This pulley puts a stepper's torque, up to 0.2 N m, into a 2GT toothed belt 6 mm wide. It has 14 teeth. All positions are from the end of the motor's shaft, forward positive.

The shaft is 5 mm, with a flat 2 mm from its axis over the last 18 mm. The belt runs from -3.7 to +2.3 and pulls sideways with 26 N at rest and 45 N at full torque. The driven pulley keeps it from wandering forward; this one must keep it from wandering backward. A sleeve with a 10 mm bore surrounds the shaft up to -4 and swings slowly about it without touching. A cover's wall stands at +3. The sleeve is slid on after the pulley, which can be fixed from the side before that; the belt and the cover follow. It should find its own axial position. Dew is possible. We need 500 a year.

Fourteen teeth at 2 mm pitch give tips only 8.4 mm across. Over a 5 mm bore that leaves 0.93 mm under each groove, so I use steel: 303 stainless, which turns well and stands dew.

The bore is blind and 10 mm deep. Its floor stops on the shaft's end, so the pulley sets its own position. The front then ends at +2.5, which is 0.5 mm short of the cover.

Behind the teeth is a 9.6 mm boss. It turns in the sleeve with 0.2 mm of clearance all round, and its shoulder at -3.9 is the belt's rear flange. An M2.5 set screw through it bears on the flat, 7 mm behind the shaft's end.

At this quantity the grooves need no special cutter. They are drilled 1.2 mm on a circle in the blank and flared at the mouth, then the blank is turned down to the tips. The front edge is bevelled so that the belt slips on.

The part in build123d (millimetres):

```python
"""Motor pulley. z points forward from the front of the wall that carries the motor; the shaft's end is at z = 14."""

import math
from build123d import *

UP = (0, 0, 1)
LEAD = 0.3  # lead-in on bores and shaft ends
FRONT_WALL = 8
MOTOR_SHAFT_D = 5
MOTOR_SHAFT_L = 22
BELT_PITCH = 2
MOTOR_TEETH = 14
BELT_CORD = 0.254
PULLEY_GROOVE_D, PULLEY_GROOVE_DEPTH = 1.2, 0.77
PULLEY_FLARE_D, PULLEY_FLARE_OUT = 1.5, 0.25  # centred outside the tips, it opens each groove for the root of a 2GT tooth; the lips are rounded by tumbling
PULLEY_Z, PULLEY_BOSS_D, PULLEY_TEETH_Z, PULLEY_END = 4, 9.6, 10.1, 16.5
PULLEY_SEAT = MOTOR_SHAFT_L - FRONT_WALL  # the floor of its bore stops on the shaft's end
PULLEY_SCREW_D = 2.5
PULLEY_SCREW_Z = 7


def polar(r, degrees):
    return r * math.cos(math.radians(degrees)), r * math.sin(math.radians(degrees))


def outline(points):
    """A face through (x, y) or (x, y, corner radius)."""
    with BuildSketch() as face:
        Polygon(*[p[:2] for p in points], align=None)
        for p in points:
            if len(p) > 2:
                fillet(face.vertices().sort_by_distance((p[0], p[1], 0))[0], p[2])
    return face.sketch


def half_section(points):
    """The section of a turned piece, from (radius, z)."""
    return Plane.XZ * outline(points)


def pulley_d(teeth):
    return teeth * BELT_PITCH / math.pi - 2 * BELT_CORD


def pulley_grooves(teeth, first):
    """The grooves' centres; the first lies at that angle."""
    return [polar(pulley_d(teeth) / 2 - PULLEY_GROOVE_DEPTH + PULLEY_GROOVE_D / 2, first + 360 * k / teeth) for k in range(teeth)]


def pulley_flares(teeth, first):
    """The centres of the grooves' flared mouths."""
    return [polar(pulley_d(teeth) / 2 + PULLEY_FLARE_OUT, first + 360 * k / teeth) for k in range(teeth)]


def pulley_outline(teeth, first):
    with BuildSketch() as pulley:
        Circle(pulley_d(teeth) / 2)
        with Locations(*pulley_grooves(teeth, first)):
            Circle(PULLEY_GROOVE_D / 2, mode=Mode.SUBTRACT)
        with Locations(*pulley_flares(teeth, first)):
            Circle(PULLEY_FLARE_D / 2, mode=Mode.SUBTRACT)
    return pulley.sketch


def facing(origin, normal):
    return Location(Plane(origin, z_dir=normal))


bore, boss, tip = MOTOR_SHAFT_D / 2, PULLEY_BOSS_D / 2, pulley_d(MOTOR_TEETH) / 2
with BuildPart() as pulley:
    extrude(Pos(Z=PULLEY_TEETH_Z) * pulley_outline(MOTOR_TEETH, 180), amount=PULLEY_END - PULLEY_TEETH_Z, dir=UP)
    revolve(half_section([(tip + LEAD, PULLEY_END - 2 * LEAD), (tip + LEAD, PULLEY_END), (tip - LEAD, PULLEY_END)]), Axis.Z, mode=Mode.SUBTRACT)
    revolve(half_section([(0, PULLEY_Z), (boss - LEAD, PULLEY_Z), (boss, PULLEY_Z + LEAD), (boss, PULLEY_TEETH_Z), (0, PULLEY_TEETH_Z)]), Axis.Z)
    with Locations(facing((0, 0, PULLEY_Z), (0, 0, -1))):
        CounterSinkHole(bore, bore + LEAD, PULLEY_SEAT - PULLEY_Z, 90)
    with Locations(facing((boss, 0, PULLEY_SCREW_Z), (1, 0, 0))):
        Hole(PULLEY_SCREW_D / 2, boss)

result = pulley.part
```
